Along each side of a vehicle this tray carries the cable harness past a drive wheel, whose inner face is 334 mm from the centre plane, and steadies the wheel's plastic arch. It lies on a bracket that ends 267 mm from the centre plane and has three M5 threads 252 mm out, at the wheel's axis and 100 mm to either side; on the same bracket are bearing flanges of 50 mm diameter, 230 mm out and 185 mm either side of the axis, and cable-tie stems that may poke up 252 mm out, 50 mm either side. Two M4 stays from the arch meet the tray 320 mm out, 14.5 mm above the bracket and 37 mm either side of the axis; 600 trays are needed a year.

The harness needs a floor beyond the bracket, and the stays need an upright face. One bend gives both. I use 1.9 mm galvanised sheet, 400 long, with its outer edge turned up 22 mm. That edge ends at 320 mm, 14 clear of the wheel, and has two 4.5 mm holes for the stays. It also stiffens the part that overhangs the bracket.

Toward the inside only the middle 240 mm reach over the bracket for the three screws. Both ends are cut back to 270 mm, which clears the bearing flanges by 15, so the bearings can be changed with the tray in place. Two 9 mm holes let the tie stems through.

Five pairs of slots, 90 mm apart, take the cable ties. Laser cutting makes every opening in the flat sheet before it is bent.

The part in build123d (millimetres):

```python
"""Cable tray."""

from build123d import *

UP = (0, 0, 1)
SIDES = (-1, 1)  # left, right
BASE = (Align.CENTER, Align.CENTER, Align.MIN)
CLEAR = {3: 3.4, 4: 4.5, 5: 5.5, 6: 6.6, 8: 9, 12: 12.5}  # clearance holes by thread
TRAY_T = 1.9
STRIP_T = 2.66
ANGLE_T = 4.76
WALL_T = 6.35
SHELL_TOP = 163
SHELL_T = 3.8
HOOD_TOP = 216
COVER_REACH = 19
DOOR_X = 529
DOOR_LIP_X = 511
BATTERY_Z = 48
ARCH_STAY_X = 37
ARCH_STAY_Z = 191.5
FLOOR_Z = 28
TAB_DEPTH = 3
WALL_IN = 188
WALL_OUT = WALL_IN + WALL_T
GUIDE_TOP = 177
GUIDE_SCREW_Z = 158
SWITCH_ZS = (84, 131)
CABLE_TRAY_X, CABLE_TRAY_Y, CABLE_TRAY_SCREWS = 200, (270, 319), [(-100, 252), (0, 252), (100, 252)]
TIE_SPAN = 34
TIE_Y = 292
TIE_XS = range(-180, 181, 90)
CROSS_TRAY_TOP = 184
CROSS_TRAY_SCREW_Z = 80
CROSS_TIE = 26
SHELF_TOP = 168
SHELF_OUT = 301
SHELF_SCREW_Z = 156
BRIDGE = (90, 120)
BRIDGE_TOP = 130
NOSE_STAND = (82, 110)
NOSE_STAND_TOP = 128
PUSH_HOLE = 6.5
GUIDE_TIES = (-140, -50, 50, 140)
GUIDE_TIE_Y = 252


def at(x, y, z, way=UP, x_dir=None):
    """A place whose own z points along way."""
    return Location(Plane((x, y, z), x_dir or ((0, 1, 0) if way[0] else (1, 0, 0)), way))


SECTIONS = {
    "guide": ([(WALL_OUT + ANGLE_T / 2, GUIDE_SCREW_Z - 12), (WALL_OUT + ANGLE_T / 2, GUIDE_TOP - ANGLE_T / 2), (CABLE_TRAY_Y[0] - 3, GUIDE_TOP - ANGLE_T / 2)], ANGLE_T, 5),
    "cable tray": ([(242, TRAY_T / 2), (CABLE_TRAY_Y[1], TRAY_T / 2), (CABLE_TRAY_Y[1], 22)], TRAY_T, 2),
    "cross tray": ([(0, CROSS_TRAY_SCREW_Z - 10), (0, CROSS_TRAY_TOP - TRAY_T / 2), (CROSS_TIE + TIE_SPAN / 2 + 7, CROSS_TRAY_TOP - TRAY_T / 2)], TRAY_T, 2),
    "shelf": ([(WALL_OUT + TRAY_T / 2, SHELF_SCREW_Z - 10), (WALL_OUT + TRAY_T / 2, SHELF_TOP - TRAY_T / 2), (SHELF_OUT, SHELF_TOP - TRAY_T / 2)], TRAY_T, 2),
    "cover": ([(-COVER_REACH, FLOOR_Z - TAB_DEPTH), (-COVER_REACH, SHELL_TOP - SHELL_T - STRIP_T / 2), (9, SHELL_TOP - SHELL_T - STRIP_T / 2)], STRIP_T, 3),
    "switch": ([(-32, STRIP_T / 2), (0, STRIP_T / 2), (0, SWITCH_ZS[1] + 14 - FLOOR_Z)], STRIP_T, 3),
    "door": ([(DOOR_X - TRAY_T / 2, BATTERY_Z), (DOOR_X - TRAY_T / 2, HOOD_TOP - TRAY_T / 2), (DOOR_LIP_X, HOOD_TOP - TRAY_T / 2)], TRAY_T, 5),
    **{name: ([(y, z) for side in SIDES for y, z in [(side * (span / 2 + 22), TRAY_T / 2), (side * span / 2, TRAY_T / 2), (side * span / 2, top - FLOOR_Z - TRAY_T / 2)][::-side]], TRAY_T, 2)
       for name, span, top in (("bridge", BRIDGE[1], BRIDGE_TOP), ("nose stand", NOSE_STAND[1], NOSE_STAND_TOP))},
}


def bores(diameter, points, z0=-300, z1=300):
    """Round holes along z at the given (x, y)."""
    with Locations(*[(x, y, z0) for x, y in points]):
        Cylinder(diameter / 2, z1 - z0, align=BASE, mode=Mode.SUBTRACT)


def rounded(points):
    """A face through (x, y) or (x, y, corner radius)."""
    with BuildSketch() as sketch:
        with BuildLine():
            Polyline(*[p[:2] for p in points], close=True)
        make_face()
        for p in points:
            if len(p) > 2:
                fillet(sketch.vertices().sort_by_distance((p[0], p[1], 0))[0], p[2])
    face = sketch.face()
    return face if face.normal_at().Z > 0 else -face


def bent(name, length):
    """A length of one of SECTIONS, along x."""
    line, thickness, radius = SECTIONS[name]
    ways = [(Vector(*b) - Vector(*a)).normalized() for a, b in zip(line, line[1:])]
    normals = [Vector(-w.Y, w.X) for w in ways]
    faces = []
    for side in SIDES:
        face = []
        for k, point in enumerate(line):
            before, after = max(k - 1, 0), min(k, len(ways) - 1)
            p = Vector(*point) + (normals[before] + normals[after] * (before != after)) * side * thickness / 2
            inside = ways[before].cross(ways[after]).Z * side > 0
            face.append((p.X, p.Y) if before == after else (p.X, p.Y, radius + thickness * (not inside)))
        faces += face[::side]
    with BuildPart() as part:
        extrude(Plane.YZ * rounded(faces), length / 2, both=True)
    return part.part


def wall_holes(diameter, xs, z, y=WALL_OUT):
    with Locations(*[at(x, y, z, (0, 1, 0)) for x in xs]):
        Cylinder(diameter / 2, 20, mode=Mode.SUBTRACT)


def tie_slots(xs, y):
    with BuildSketch() as sketch:
        with Locations(*[(x, y + side * TIE_SPAN / 2) for x in xs for side in SIDES]):
            SlotOverall(10, 3)
    return sketch.sketch


with BuildPart() as part:
    add(bent("cable tray", 2 * CABLE_TRAY_X))
    with BuildSketch():
        with Locations(*[(side * CABLE_TRAY_X, CABLE_TRAY_Y[0] - 30) for side in SIDES]):
            RectangleRounded(160, 60, 8)
        add(tie_slots(TIE_XS, TIE_Y))
    extrude(amount=TRAY_T, mode=Mode.SUBTRACT)
    bores(CLEAR[5], CABLE_TRAY_SCREWS)
    bores(PUSH_HOLE + 2.5, [(x, GUIDE_TIE_Y) for x in GUIDE_TIES[1:-1]])  # for the stems of the ties under the guide bracket
    wall_holes(CLEAR[4], [side * ARCH_STAY_X for side in SIDES], ARCH_STAY_Z - GUIDE_TOP, CABLE_TRAY_Y[1])

result = part.part
```
